On the flank of a small drone an upright 5 mm pin is drawn out downward by one gloved finger. It needs a handle that shows at a glance whether the pin is still in.

Measured down from the pin's shoulder:
- the pin ends in a knurled stub, 3 mm thick and 7 mm long, which the handle must grip for good;
- the guide's mouth, 5.9 mm across, lies 0.6 mm down, and the handle must stop against it when the pin is pushed home;
- the ground is 28 mm down when the aircraft stands, and the handle may not touch it.

Expect hard pulls, drops and sun. The quantity is 3,000 a year.

A ring with a 19 mm opening should take a finger in a thin glove, which is to be tested. The band is 2.5 mm thick and 5.5 mm wide, with rounded edges, so it doesn't cut in.

Hung straight below the pin, the ring would reach 5.5 + 13.7 + 12 = 31 mm down and stand on the ground. I tilt it, so that its axis is 41° from the pin's; it then reaches about 24 mm.

The hub is 7 mm across, which leaves 2 mm of plastic round the stub. Toward the pin it narrows in a cone from 7 to 5 mm over 1.4 mm. That cone meets the 5.9 mm mouth, so it centres the pin as it stops it.

PA6 is tough enough for jerks and drops, and red makes it plain to see. Plain PA6 turns brittle in the sun, so it must be a UV-stabilised grade, with a red pigment that doesn't fade. It is moulded straight over the knurl, so there is no glue joint to fail. The band's faces slope away from its middle, where the mould parts.

The model, in build123d:

```python
"""Pull ring. The origin is the middle of its opening, and z is the ring's own axis; RING_SOCKET leads to the pin's shoulder."""

import math
from build123d import *

SIDES = (-1, 1)
DRAFT = 1
SLOPE = math.tan(math.radians(DRAFT))
PIN_D = 5
PIN_L = 34
PIN_TIP, PIN_NOSE = 2.6, 2.2
PIN_STUB, PIN_STUB_L = 3, 7  # knurled, and the ring is moulded over it
O_GROOVE = 3.5
O_GROOVE_W = 1.3
O_RING_AT = 1.8
RING_D, RING_T, RING_W, RING_LEAN, RING_HUB, RING_HUB_AT, RING_NECK, RING_CONE = 24, 2.5, 5.5, 41, 7, 13.7, 5.5, 1.4


def mirrored(half):
    """A closed outline from its right half."""
    return half + [(-x, y) for x, y in reversed(half)]


RING_SOCKET = Pos(RING_HUB_AT, 0, 0) * Rot(0, RING_LEAN, 0) * Pos(0, 0, RING_NECK)  # on the ring: the pin's shoulder, z along the pin


def pin_profile():
    """Radius and height from the shoulder at which the ring's hub ends."""
    r, stub, groove = PIN_D / 2, PIN_STUB / 2, [O_RING_AT + s * O_GROOVE_W / 2 for s in SIDES]
    return [(stub - 0.3, -PIN_STUB_L), (stub, 0.3 - PIN_STUB_L), (stub, 0), (r, 0), (r, groove[0]), (O_GROOVE / 2, groove[0]), (O_GROOVE / 2, groove[1]), (r, groove[1]),
            (r, PIN_L - PIN_NOSE), (PIN_TIP / 2, PIN_L)]


def make_pull_pin():
    """The pin with its stub, which is cut out of the moulding; z = 0 is its shoulder."""
    with BuildPart() as pin:
        with BuildSketch(Plane.XZ):
            Polygon((0, -PIN_STUB_L), *pin_profile(), (0, PIN_L), align=None)
        revolve(axis=Axis.Z)
    return pin.part


def ring_moulding():
    """Its hub swells from the pin's shoulder in a cone, which stops the pin at the guide's mouth."""
    lean = RING_W * SLOPE
    with BuildPart() as ring:
        with BuildSketch(Plane.XZ) as band:
            with Locations(((RING_D - RING_T) / 2, 0)):
                Polygon(*mirrored([(RING_T / 2 - lean, -RING_W / 2), (RING_T / 2, 0), (RING_T / 2 - lean, RING_W / 2)]), align=None)
            fillet([v for v in band.vertices() if abs(v.Y) > 0.1], 0.8)
        revolve(axis=Axis.Z)
        with BuildSketch(Plane(RING_SOCKET * Rot(90, 0, 0))) as hub:
            Polygon((0, 0), (0, -RING_NECK - RING_HUB / 2), (RING_HUB / 2, -RING_NECK - RING_HUB / 2), (RING_HUB / 2, -RING_CONE), (PIN_D / 2, 0), align=None)
            fillet(hub.vertices().group_by(Axis.Y)[0].sort_by(Axis.X)[-1], RING_HUB / 2 - 0.5)
        revolve(axis=Axis(RING_SOCKET))
    return ring.part


moulding, pin = ring_moulding(), make_pull_pin()
with BuildPart() as ring:
    add(moulding)
    with Locations(RING_SOCKET):
        add(pin, mode=Mode.SUBTRACT)

result = ring.part
```
